A robotic mower's owner sets the cutting height by turning this part, which hangs in a panel and raises or lowers a nut that can't turn. Taking the panel's top face as zero, its bore narrows upward from 8.45 to about 8.1 mm and its lower bearing face lies 16.8 mm down. An 8 × 2 mm O-ring in the bore's top 2.6 mm seals against this part. The nut is 24 mm long with a 12 × 3 mm trapezoidal thread; its top face must stop at 22.5 mm down, and 30 mm lower at the other end. A motor's top lies 81.5 mm down at the highest setting. Above the panel a knob with an 8.1 mm bore, two flats 6.5 mm apart and an M4 screw seats 10.5 mm up. Hands may apply 2 N m at either stop, the air is damp, and 20,000 are made yearly.

Both stops belong on the screw, so that the jamming force closes between screw and nut and doesn't pull on the panel. At 2 N m and a friction of 0.15 that force is at most about 1.5 kN.

The upper stop is a 16 mm collar, which also bears under the panel. The lower one is a washer on an M5 screw in the tip, because a second solid collar would keep the nut from being threaded on. A nut jammed there drags the washer the way that undoes the M5 screw, so that screw needs a thread-locking patch. Washer and head fit above the motor. A relief 8 mm across and 6 mm long lets the threading tool run out before the collar; it sees about 30 MPa of pull.

Stainless 303 turns freely and doesn't rust. The neck is 8 mm, with two milled flats 6.4 mm apart for the knob and an M4 thread in its end. Taken as a 6.4 mm tube round a 4 mm hole, it carries 2 N m at about 46 MPa of shear.

The model, in build123d:

```python
"""Height screw, upright on the z axis; the panel's top face lies at z = 222. The nut runs against the collar above and a washer below, so the jamming force at either end stays between screw and nut."""

from math import cos, radians, tan
from build123d import *

THIN = 2.5
DRAFT = 1.0
LEAST_DRAFT = 0.6
LEAD = 0.6
CONSOLE_Z = 222
CUT_TRAVEL = 30
NUT_Z = 175.5
NUT_L = 24
SCREW_D = 12
SCREW_RELIEF = 6
SCREW_COLLAR = 205
SCREW_COLLAR_D = 16
SCREW_NECK = 8
SCREW_FLAT = 0.8
SCREW_TAP = 10
SCREW_TIP, SCREW_THREAD = NUT_Z - CUT_TRAVEL, CUT_TRAVEL + NUT_L - SCREW_RELIEF
KNOB_H = 13
SCREW_TOP = CONSOLE_Z + KNOB_H - THIN


def slope(height, angle=DRAFT):
    return abs(height) * tan(radians(angle))


def oblong(x0, x1, y0, y1, r=0):
    return [(x0, y0, r), (x1, y0, r), (x1, y1, r), (x0, y1, r)]


def outline(corners, z=0, grow=0, plane=Plane.XY):
    """A sketch through corners (x, y, radius), z above its plane and grown all round by grow."""
    points = [Vector(c[0], c[1], z) for c in corners]
    hand = 1 if sum(a.cross(b).Z for a, b in zip(points, points[1:] + points[:1])) > 0 else -1
    bends = []
    for k, corner in enumerate(corners):
        into, out = (points[k] - points[k - 1]).normalized(), (points[(k + 1) % len(points)] - points[k]).normalized()
        tip = points[k] + (into + out).cross(Vector(0, 0, hand)) * (grow / (1 + into.dot(out)))
        if len(corner) < 3 or not corner[2]:
            bends.append([tip])
            continue
        r = max(corner[2] + (grow if into.cross(out).Z * hand > 0 else -grow), 0.4)
        half = radians(into.get_angle(out)) / 2
        bends.append([tip - into * r * tan(half), tip + (out - into).normalized() * (r / cos(half) - r), tip + out * r * tan(half)])
    edges = []
    for bend, after in zip(bends, bends[1:] + bends[:1]):
        if len(bend) > 1:
            edges.append(Edge.make_three_point_arc(*bend))
        edges.append(Edge.make_line(bend[-1], after[0]))
    return Face(Wire(edges)).transform_shape(plane.reverse_transform)


def walls(corners, z0, z1, grow=0, draft=DRAFT, plane=Plane.XY):
    """The two sketches of a drafted prism: at its size at z0, and narrowing toward z1."""
    return [outline(corners, z0, grow, plane), outline(corners, z1, grow - slope(z1 - z0, draft), plane)]


def section(*points):
    """Half a section through the z axis, from (radius, z) or (radius, z, corner radius)."""
    return outline(points, plane=Plane.XZ)


class Peg(BasePartObject):
    """A round boss or core pin along z: d across at z0, narrowing toward z1."""

    def __init__(self, d, z0, z1, draft=LEAST_DRAFT, mode=Mode.ADD):
        base = Plane((0, 0, z0), x_dir=(1, 0, 0), z_dir=(0, 0, z1 - z0))
        height = abs(z1 - z0)
        solid = Solid.make_cone(d / 2, d / 2 - slope(height, draft), height, base) if draft else Solid.make_cylinder(d / 2, height, base)
        super().__init__(solid, mode=mode)


class Web(BasePartObject):
    """A drafted rib or pad on the plan x0..x1, y0..y1 at z0, narrowing toward z1."""

    def __init__(self, x0, x1, y0, y1, z0, z1, r=0, draft=LEAST_DRAFT, mode=Mode.ADD):
        ends = walls(oblong(x0, x1, y0, y1, r), z0, z1, draft=draft)
        super().__init__(Solid.make_loft([f.outer_wire() for f in ends], ruled=True), mode=mode)


r, collar, neck = SCREW_D / 2, SCREW_COLLAR_D / 2, SCREW_NECK / 2
relief = SCREW_TIP + SCREW_THREAD
with BuildPart() as screw:
    revolve(section((0, SCREW_TIP), (r - 2, SCREW_TIP), (r, SCREW_TIP + 2), (r, relief), (r - 2, relief), (r - 2, relief + SCREW_RELIEF), (collar, relief + SCREW_RELIEF),
                    (collar, SCREW_COLLAR), (neck, SCREW_COLLAR), (neck, SCREW_TOP - LEAD), (neck - LEAD, SCREW_TOP), (0, SCREW_TOP)), Axis.Z)
    with PolarLocations(0, 2):
        Web(neck - SCREW_FLAT, r, -r, r, CONSOLE_Z + 1, SCREW_TOP, draft=0, mode=Mode.SUBTRACT)
    for d, drill, face, way in ((4, 3.3, SCREW_TOP, -1), (5, 4.2, SCREW_TIP, 1)):  # M4 for the knob, M5 for the washer
        end = face + way * SCREW_TAP
        Peg(d, face, end, 0, Mode.SUBTRACT)
        revolve(section((0, end), (drill / 2, end), (drill / 2, end + way * (3 - 0.3 * drill)), (0, end + way * 3)), Axis.Z, mode=Mode.SUBTRACT)

result = screw.part
```
